The third wheel in a servo's gear train sits close under the housing's roof. Heights are in mm from its underside.
- It is driven by a hardened steel pinion, 12 teeth, module 0.3, shift +0.35, 9.15 from its axis, with teeth free from -0.7 to 1.9.
- On its axis it carries the next pinion, which points down. That pinion's shoulder meets the wheel's underside, and its serrated seat is 5.08 across and 1.0 high.
- A fixed boss, 5.7 across, hangs from the roof on the same axis, down to 1.5, with a bush in it down to 1.4.
- The output wheel turns below, with its top at -0.3.
- Torque at stall: 0.36 N m. Speed: 202 rpm, in grease.
- Quantity: 500,000 a year.

The teeth want a wide face, but the roof's boss hangs down into the middle. A dish gives both: a deep rim with a thin floor inside it.

0.36 N m on a 14.7 mm pitch circle is 49 N. A face of 1.9 mm gives 49 / (1.9 x 0.3 x 0.31) = 277 MPa at the roots, against about 310 for half-hard brass. That is a thin margin, so the rim reaches up to the very end of the pinion's teeth. There are 49 teeth, the rest of the 61 that fit the centres.

The dish is 12.2 mm across and 0.9 deep, which leaves a floor of 1.0 mm and clears the boss easily. About 0.77 mm of rim stays under the tooth roots. The 5.0 mm bore takes the next pinion's seat 0.08 mm tight, and the serrations carry the torque. The wheel is turned from brass bar and hobbed, and its tooth edges are broken by 0.15 mm.

The model, in build123d:

```python
"""Dished wheel."""

import functools
import math
from build123d import *

PRESSURE_ANGLE, BACKLASH = 20, 0.02
BRASS_WHEEL = (0.3, 49, -0.35)
BREAK = 0.15
LAST_SEAT_D = 5.0
DISH_T = 1.9
DISH_D = 12.2
DISH_DEPTH = 0.9


def polar(radius, angle):
    return radius * math.cos(angle), radius * math.sin(angle)


def tip_d(gear):
    module, teeth, shift = gear
    return module * (teeth + 2 + 2 * shift)


def root_d(gear):
    module, teeth, shift = gear
    return module * (teeth - 2.5 + 2 * shift)


@functools.cache
def tooth_gaps(gear):
    """What the hob takes from a blank: a ring with the gaps between involute teeth, the first tooth on +x."""
    module, teeth, shift = gear
    alpha, pitch = math.radians(PRESSURE_ANGLE), 2 * math.pi / teeth
    base, root, rim = module * teeth / 2 * math.cos(alpha), root_d(gear) / 2, tip_d(gear) / 2 + 0.02
    involute = lambda a: math.tan(a) - a
    half_gap = lambda r: (math.pi / 2 - 2 * shift * math.tan(alpha) + BACKLASH / module) / teeth - involute(alpha) + involute(math.acos(min(base / r, 1)))
    foot = root + 0.35 * module  # where the flank runs into the root's fillet
    radii = [foot + (rim - foot) * f for f in (0, 0.15, 0.35, 0.65, 1)]
    with BuildLine() as gap:
        for side in (-1, 1):
            flank = [polar(r, side * half_gap(r)) for r in radii]
            Spline(*flank)
            if side < 0:
                Line(flank[-1], polar(rim, half_gap(rim) - pitch))
        Spline(polar(foot, -half_gap(foot)), (root, 0), polar(foot, half_gap(foot)), tangents=[(-1, 0.15), (1, 0.15)], tangent_scalars=[1.4, 1.4])
    edges = [edge.rotate(Axis.Z, (k + 0.5) * 360 / teeth) for k in range(teeth) for edge in gap.edges()]
    return Face(Wire.make_circle(rim + 1), [Wire(edges)])


def half_section(points):
    """The half section of a round piece, from (diameter, z) corners."""
    with BuildSketch(Plane.XZ) as section:
        with BuildLine():
            Polyline(*[(d / 2, z) for d, z in points], close=True)
        make_face()
    return section.sketch


def rim(gear, low, high):
    """The corners of a gear blank's rim, upward, with both edges broken."""
    d = tip_d(gear)
    return [(d - 2 * BREAK, low), (d, low + BREAK), (d, high - BREAK), (d - 2 * BREAK, high)]


floor = DISH_T - DISH_DEPTH
with BuildPart() as wheel:
    revolve(half_section([
        (LAST_SEAT_D, 0), *rim(BRASS_WHEEL, 0, DISH_T), (DISH_D + 2 * BREAK, DISH_T), (DISH_D, DISH_T - BREAK),
        (DISH_D, floor), (LAST_SEAT_D, floor)]), Axis.Z)
    extrude(tooth_gaps(BRASS_WHEEL), DISH_T, dir=(0, 0, 1), mode=Mode.SUBTRACT)

result = wheel.part
```
